Four gear shafts in a robot arm each end in an M8 thread. A washer there must hold the parts stacked on the shaft. One design should serve all four.

- Shafts: one of 25 mm, one with a 19 mm square end and two of 17 mm, each ending 0.5 mm below the face that is to be clamped.
- Clamped faces: the narrowest reaches from 25 to 32 mm diameter, on a taper roller bearing's inner ring. The hub round the square end is 34 mm outside. On the 17 mm shafts it is the flat side of a spur gear, at least 41.5 mm across at the tooth roots.
- Room for washer and screw head together: 38 mm across and 7.2 mm high at the tightest place.
- The stack must stay tight while the shaft reverses at up to 3200 rpm in grease.
- 1200 a year.

The height rules out a cap screw, whose M8 head alone is 8 mm high. A countersunk screw sunk into the washer solves it: the washer is 6 mm thick and the head lies 0.1 mm under its face, so 1.2 mm stays free at the tightest place.

The countersink opens to 18.1 mm and is 4.5 mm deep. That leaves a short cylindrical land of about 1.2 mm round the 9 mm hole.

An outside diameter of 30 mm covers 2.5 mm of the bearing ring all round, yet stays inside the ring's 32 mm edge, so it can't touch rollers or cage. On the 17 mm shafts it bears on the gear's flat side, well inside the tooth roots. Because each shaft ends 0.5 mm low, the washer bears on the stack and never on the shaft.

It is turned from C45 bar, with 0.3 mm chamfers.

CAD program (CadQuery, mm):

```python
"""End washer."""

import cadquery as cq

CLEARANCE = {3: 3.4, 4: 4.5, 5: 5.5, 6: 6.6, 8: 9, 10: 11, 12: 13.5, 16: 17.5}

END_WASHER_T = 6
END_WASHER_D = 30
END_WASHER_SINK = 18.1
CHAMFER = 0.3

result = (
    cq.Workplane("XY")
    .circle(END_WASHER_D / 2)
    .extrude(END_WASHER_T)
    .edges("%CIRCLE")
    .chamfer(CHAMFER)
    .faces(">Z")
    .workplane()
    .cskHole(CLEARANCE[8], END_WASHER_SINK, 90)
    .faces("<Z")
    .edges(cq.selectors.RadiusNthSelector(0))
    .chamfer(CHAMFER)
)
```
